A drone of up to 5 kg flies on eight motors, and four of them turn anticlockwise seen from above. Please design the propeller for those four.

It sits on a 5 mm stud, on a flat seat 10 mm across. A 10 mm washer and a nut press on it from above, and the stud leaves 9 mm between seat and washer. The next rotor's axis is 306 mm away, with a propeller of the same size, and at least 20 mm must stay between the tips. The motor turns 770 rpm per volt on 14.8 V and gives 0.25 N m for long, 0.31 N m at its peak. We want about 17 N at full power, near 8,500 rpm.

It works outdoors in dust, hits grass now and then, and must run smoothly enough for filming. Yearly need: 1,200, before spares.

Keeping 20 mm between tips on 306 mm centres allows 286 mm, so the diameter is 279.4 mm (11 inches). A pitch of 119.4 mm (4.7 inches) goes with it; the 17 N at 8,500 rpm is still to be tested.

Twisted blades at 1,200 a year call for moulding, in glass-filled nylon for stiffness. The gate is a disc on the axis, so both blades fill alike and start out nearly balanced. The bore is cored to 4.6 mm, then drilled through the gate and reamed to 5.03 mm for a close fit on the stud. The hub is 13 mm across and 9 mm long.

Outside the root the blade angle follows constant pitch, from 23° at 45 mm radius to 8° at the tip. The blade is widest, 29 mm, at 65 mm radius. Thickness falls from about 4.6 mm at the root to 1.2 mm at the tip. The trailing edge keeps a wall that the nylon can fill and only then bevels to 0.3 mm.

The part in FreeCAD (millimetres):

```python
"""Propeller CCW. The origin is on the axis, 2.5 mm above the seat; +Z points up."""

import math
import FreeCAD as App
import Part
from FreeCAD import Vector

DRAFT = 1
PROP_D, PROP_PITCH = 279.4, 119.4  # 11 x 4.7 inch
PROP_HUB_D, PROP_BORE, PROP_BELOW, PROP_ABOVE = 13, 5.03, 2.5, 6.5
BLADE_CAMBER = 0.045  # undercambered NACA four-digit sections
BLADE_WALL, BLADE_BEVEL, BLADE_EDGE = 0.8, 0.8, 0.3  # the thinnest wall that fills runs out in a bevel to the trailing edge
BLADE_ROOT = [(3, 10, 4.4, 0, 0), (9, 11, 4.4, 12, 0), (17, 13, 4, 23, 0.2), (29, 19, 3, 27, 0.7)]  # radius, width, thickness, angle, camber
BLADE_SPAN = [(45, 25, 2.2), (65, 29, 1.9), (88, 28, 1.7), (110, 24, 1.5), (126, 18, 1.3), (135, 12, 1.1), (PROP_D / 2, 6, 0.9)]


def tan(degrees):
    return math.tan(math.radians(degrees))


def blade_stations():
    """Radius, width in plan, thickness, blade angle and camber; outside the root the pitch is constant."""
    return BLADE_ROOT + [(r, width, thick, math.degrees(math.atan(PROP_PITCH / (2 * math.pi * r))), BLADE_CAMBER * width) for r, width, thick in BLADE_SPAN]


def aerofoil(hand, width, thick, angle, camber):
    """From the trailing edge over the back, round the nose and along the face."""
    def beside_camber_line(s, half):
        y = width * (0.5 - s)
        return hand * y, y * tan(angle) + 4 * camber * s * (1 - s) + half

    points = []
    for k in range(8, -9, -1):
        s = (k / 8) ** 2
        half = 5 * thick * (0.2969 * math.sqrt(s) - 0.126 * s - 0.3516 * s**2 + 0.2843 * s**3 - 0.1036 * s**4) + s * BLADE_WALL / 2
        points.append(beside_camber_line(s * (1 - BLADE_BEVEL / width), math.copysign(half, k)))
    return [beside_camber_line(1, BLADE_EDGE / 2), *points, beside_camber_line(1, -BLADE_EDGE / 2)]


def blade(hand):
    """Along X; hand 1 lifts when it turns anticlockwise, seen from above."""
    wires = []
    for radius, *section in blade_stations():
        back, *points, face = [Vector(radius, y, z) for y, z in aerofoil(hand, *section)]
        curve = Part.BSplineCurve()
        curve.interpolate(Points=points, Parameters=[float(i) for i in range(len(points))])
        wires.append(Part.Wire([
            curve.toShape(),
            Part.makeLine(points[-1], face),
            Part.makeLine(face, back),
            Part.makeLine(back, points[0]),
        ]))
    return Part.makeLoft(wires, True, False, False, 8)


def propeller_moulding(hand):
    hub = PROP_HUB_D / 2
    below = Part.makeCone(hub - PROP_BELOW * tan(DRAFT), hub, PROP_BELOW, Vector(0, 0, -PROP_BELOW))
    above = Part.makeCone(hub, hub - PROP_ABOVE * tan(DRAFT), PROP_ABOVE)
    # the seams lie between the blades
    prop = below.fuse(above).rotated(Vector(0, 0, 0), Vector(0, 0, 1), 90)
    wing = blade(hand)
    return prop.multiFuse([wing, wing.rotated(Vector(0, 0, 0), Vector(0, 0, 1), 180)])


hand = 1

prop = propeller_moulding(hand)
bore = Part.makeCylinder(PROP_BORE / 2, PROP_BELOW + PROP_ABOVE + 2, Vector(0, 0, -PROP_BELOW - 1))

result = prop.cut(bore)
Part.show(result)
```
